A robot's forearm turns about its own length and carries the wrist, with a 10 kg tool about 460 mm in front of the wrist joint. From that joint's face rearward, it meets the wrist's 70 H7 recess and six M6 screws on 108 mm, holds a 30 x 47 x 9 bearing at 1 to 10 mm with a circlip in front, carries a pressed-on seal ring (bore 80 mm) at 352 to 369, runs in 70 mm bearings at 369 to 389 and 456 to 476, and ends at 477 in a gear wheel with a 50 mm pilot and eight M5 screws on 60 mm. A 32 mm drive shaft turns inside it, hard stops can bend it with up to 840 N m, weld spatter flies about the seal, whose housing begins at 354 mm, and every kilogram loads the elbow; 1,200 a year.

Stiffness for little weight asks for a wide, thin tube. It is sand cast in A356 over a core, then turned on its seats.

The free part tapers from 116 mm near the bearings, where the bending is greatest, to 95 mm at the wrist, with about 8 mm of wall. A 10 kg tool bends it by only about 0.03 mm at the wrist joint. The narrowest place is the 70 mm journal with its 44 mm bore. Under the full 840 N m it sees 840,000 / 28,400 = 30 MPa.

A 10 mm flange takes the wrist's screws, and a 5 mm spigot centres it. The bore closes in behind the flange to hold the drive shaft's bearing, with a groove for its circlip. In front of the seal a 132 mm collar stands 2 mm off the housing and keeps spatter away. The rear end has the 50 mm pilot and eight M5 threads.

The part in FreeCAD (millimetres):

```python
"""Forearm tube. It lies along z, which runs rearward; the wrist joint's face is at z = -584."""

import math
import FreeCAD as App
import Part
from FreeCAD import Vector

FOREARM_L = 755
LEAD = 0.6  # lead-in of every seat and spigot
TIGHT = 0.03
THREAD_PITCH = {3: 0.5, 4: 0.7, 5: 0.8, 6: 1, 8: 1.25, 10: 1.5, 12: 1.75, 16: 1.5, 20: 1.5}
CLEARANCE = {3: 3.4, 4: 4.5, 5: 5.5, 6: 6.6, 8: 9, 10: 11, 12: 13.5}
DRILL_POINT = math.tan(math.radians(20))  # height over radius of a 140 degree point
END_BEARING = (70, 100, 20)
OUTER_BEARING = (30, 47, 9)
SHIM = 1
NOSE_X = -230
FRONT_CUP_X = -195
REAR_CUP_X = -128
TUBE_FRONT_D, TUBE_REAR_D, TUBE_BORE, TUBE_FLANGE_D, TUBE_FLANGE_T, TUBE_PCD, ROLL_PCD = 95, 116, 50, 122, 10, 108, 60
RACE_BORE = 80  # of the steel ring on which the tube's seal runs
WRIST_L = 171
WRIST_SPIGOT = 70


def polar(r, angle):
    return (r * math.cos(math.radians(angle)), r * math.sin(math.radians(angle)))


def ring(d, count):
    return [polar(d / 2, 360 * k / count) for k in range(count)]


def spun(corners):
    """A body of revolution about z, from corners (r, z)."""
    points = [Vector(r, 0, z) for r, z in corners]
    face = Part.Face(Part.makePolygon(points + points[:1]))
    return face.revolve(Vector(0, 0, 0), Vector(0, 0, 1), 360)


def journal(bearing):
    """The diameter of a bearing's seat on its shaft, m5."""
    return bearing[0] + (0.02 if bearing[0] > 30 else 0.012 if bearing[0] > 12 else 0.01)


def drilled(z, points, d, depth):
    """Through holes, down from height z."""
    return [Part.makeCylinder(d / 2, depth, Vector(x, y, z - depth)) for x, y in points]


def tapped(z, points, size, depth):
    """Blind threaded holes, down from height z."""
    pitch = THREAD_PITCH[size]
    core, core_depth = round(size - pitch + 0.001, 1), depth + 2 * pitch
    tool = spun([(0, 0), (size / 2, 0), (size / 2, -depth), (core / 2, -depth), (core / 2, -core_depth),
                 (0, -core_depth - DRILL_POINT * core / 2)])
    return [tool.translated(Vector(x, y, z)) for x, y in points]


WRIST_FACE = WRIST_L - FOREARM_L
FRONT_CONE_X, TUBE_END = FRONT_CUP_X - END_BEARING[2], REAR_CUP_X + END_BEARING[2] + SHIM
RACE_LAND = RACE_BORE + 3 * TIGHT
TUBE_OUTSIDE = [(WRIST_SPIGOT / 2 - 0.62, WRIST_FACE - 5), (WRIST_SPIGOT / 2 - 0.02, WRIST_FACE - 4.4), (WRIST_SPIGOT / 2 - 0.02, WRIST_FACE), (TUBE_FLANGE_D / 2 - 1, WRIST_FACE), (TUBE_FLANGE_D / 2, WRIST_FACE + 1),
                (TUBE_FLANGE_D / 2, WRIST_FACE + TUBE_FLANGE_T), (TUBE_FRONT_D / 2, WRIST_FACE + TUBE_FLANGE_T), (TUBE_FRONT_D / 2, -500), (TUBE_REAR_D / 2, -262), (TUBE_REAR_D / 2 + 2, -250), (66, -241), (66, NOSE_X - 2),
                (RACE_LAND / 2, NOSE_X - 2), (RACE_LAND / 2, FRONT_CONE_X - 1.5), (RACE_LAND / 2 - 1, FRONT_CONE_X - 0.5), (journal(END_BEARING) / 2, FRONT_CONE_X - 0.5), (journal(END_BEARING) / 2, TUBE_END - 1), (END_BEARING[0] / 2 - 1, TUBE_END)]
NOSE_BEARING_X = (WRIST_FACE + 1, WRIST_FACE + 1 + OUTER_BEARING[2])  # the drive shaft's front bearing
NOSE_GROOVE = (49.5, NOSE_BEARING_X[0] - 1.85, 1.85)  # DIN 472: diameter, from, width
TUBE_INSIDE = [(TUBE_BORE / 2 + LEAD, TUBE_END), (TUBE_BORE / 2, TUBE_END - LEAD), (TUBE_BORE / 2, TUBE_END - 10), (TUBE_BORE / 2 - 3, TUBE_END - 10), (TUBE_BORE / 2 - 3, -232), (50, -258), (40, -500), (40, WRIST_FACE + 30),
               (21, WRIST_FACE + 16), (21, NOSE_BEARING_X[1]), (OUTER_BEARING[1] / 2, NOSE_BEARING_X[1]), (OUTER_BEARING[1] / 2, WRIST_FACE - 5 + LEAD), (OUTER_BEARING[1] / 2 + LEAD, WRIST_FACE - 5)]


def bore_groove(groove):
    d, z, width = groove
    return Part.makeCylinder(d / 2, width, Vector(0, 0, z))


wrist_screws = drilled(WRIST_FACE + TUBE_FLANGE_T, ring(TUBE_PCD, 6), CLEARANCE[6], TUBE_FLANGE_T)
wheel_screws = tapped(TUBE_END, ring(ROLL_PCD, 8), 5, 14)

part = spun(TUBE_OUTSIDE + TUBE_INSIDE)
part = part.cut(bore_groove(NOSE_GROOVE))
part = part.cut(wrist_screws + wheel_screws)

result = part
Part.show(result)
```
